A small suction fan needs its bladed wheel. It should pull 2.8 kPa at 24,000 rpm, turning anticlockwise seen from the motor.

Everything is measured from the motor's face toward the inlet. The motor's shaft is 3.175 mm thick, knurled, and ends at 13.9 mm. Round it is a boss, 13 mm across and 4 mm high, and three screw heads on a 12.5 mm radius reach 4.4 mm. A separate conical front ring closes the blades and is fixed to them; the face toward you runs from radius 15.8 mm at 14.9 mm to radius 29 mm at 11.2 mm, and the blades may sink 0.4 mm into it. The housing's inside radius is about 33 mm.

The air is damp. The rotor has to run smoothly, because the motor is bolted to the housing without rubber. 50,000 a year.

At 29 mm radius the rim runs at 73 m/s, and 2.8 kPa is 0.44 of density times speed squared. Backward-curved blades can reach that, so I use seven, lying at about 27 degrees to the tangent.

I mould back plate, hub and blades in one piece of glass-filled nylon. Spinning loads the bore with roughly 0.84 x 1,360 kg/m³ x (73 m/s)² = 6 MPa, which is low for it. The plate is 1.5 mm thick and lies 1.1 mm clear of the screw heads. The blades get thinner toward the front ring, so they leave the mould. Between plate and ring they are about 7.4 mm high at the inner end and 4.4 mm at the outer, which keeps the flow area nearly even.

The hub presses onto the knurl over 9.4 mm with a 3.14 mm bore. For smooth running there is a rim on the back, 2 mm wide and 1 mm high, that can be milled away where the finished rotor is heavy.

CAD program (build123d, mm):

```python
"""Impeller. The motor's face is at z = 52.5, and the inlet lies toward -z."""

import math
from build123d import *

UP = (Align.CENTER, Align.CENTER, Align.MIN)
CUT = Mode.SUBTRACT


def tan(angle):
    return math.tan(math.radians(angle))


def polar(r, angle):
    return r * math.cos(math.radians(angle)), r * math.sin(math.radians(angle))


IMPELLER_R, EYE_R, EYE_Z, SHROUD_RIM_Z, BACK_Z, BACK_T, BLADES = 29, 15.8, 37.6, 41.3, 45.5, 1.5, 7
BALANCE_W, BALANCE_H = 2, 1                  # rim on the impeller's back, milled to balance the rotor on its motor to G6.3; the cut is left out
BLADE_LINE = [(17.4, 120), (20.8, 100), (24.4, 82), (28.2, 66)]   # radius, angle
FAN_SHAFT_R = 3.175 / 2


def rod(r, z0, z1, mode=Mode.ADD):
    with Locations((0, 0, min(z0, z1))):
        Cylinder(r, abs(z1 - z0), align=UP, mode=mode)


def post(r, root, tip, mode=Mode.ADD, draft=1):
    """A boss or cored hole of radius r at its tip, wider toward its root by the draft."""
    wide = r + abs(tip - root) * tan(draft)
    with Locations((0, 0, min(root, tip))):
        Cone(*((wide, r) if tip > root else (r, wide)), abs(tip - root), align=UP, mode=mode)


def bore(r, mouth, floor, lead_in=0.4):
    """A straight hole with a chamfer at its mouth."""
    rod(r, mouth, floor, CUT)
    post(r, mouth, mouth + math.copysign(lead_in, floor - mouth), CUT, 45)


def outline(points, plane=Plane.XY, radius=0):
    """A closed polygon; a third number in a point rounds that corner."""
    with BuildSketch(mode=Mode.PRIVATE) as sketch:
        with BuildLine():
            Polyline([p[:2] for p in points], close=True)
        make_face()
        for x, y, *r in points:
            if r or radius:
                fillet(sketch.vertices().sort_by_distance((x, y, 0))[0], r[0] if r else radius)
    face = sketch.sketch.face()
    return plane * (face if face.normal_at().Z > 0 else -face)


def turned(points, mode=Mode.ADD):
    """Revolves a section of (r, z) points about z."""
    revolve(outline(points, Plane.XZ), Axis.Z, mode=mode)


def blades():
    """Backward-curved blades; their lower edges sink 0.4 into the shroud."""
    with BuildPart() as part:
        for k in range(BLADES):
            for z, half in ((EYE_Z - 1, 0.46), (BACK_Z + 0.5, 0.58)):
                with BuildSketch(Plane.XY.offset(z)):
                    with BuildLine():
                        flanks = [Spline([polar(r + side * half, 360 * k / BLADES + angle + 1.3 * side * half) for r, angle in BLADE_LINE]) for side in (1, -1)]
                        for end in (0, 1):
                            Line(flanks[0] @ end, flanks[1] @ end)
                    make_face()
            loft(ruled=True)
        turned([(0, 30), (IMPELLER_R, 30), (IMPELLER_R, SHROUD_RIM_Z - 0.4), (EYE_R, EYE_Z - 0.4), (0, EYE_Z - 0.4)], CUT)
    return part.part


top = BACK_Z + BACK_T
with BuildPart() as part:
    turned([(0, EYE_Z + 1), (2.8, EYE_Z + 1), (3.8, BACK_Z, 2), (IMPELLER_R, BACK_Z), (IMPELLER_R, top), (IMPELLER_R - 0.1, top + BALANCE_H),
            (IMPELLER_R - BALANCE_W + 0.1, top + BALANCE_H), (IMPELLER_R - BALANCE_W, top), (4.6, top), (4.4, top + BALANCE_H), (0, top + BALANCE_H)])
    add(blades())
    bore(FAN_SHAFT_R - 0.018, top + BALANCE_H, EYE_Z + 1)

result = part.part
```
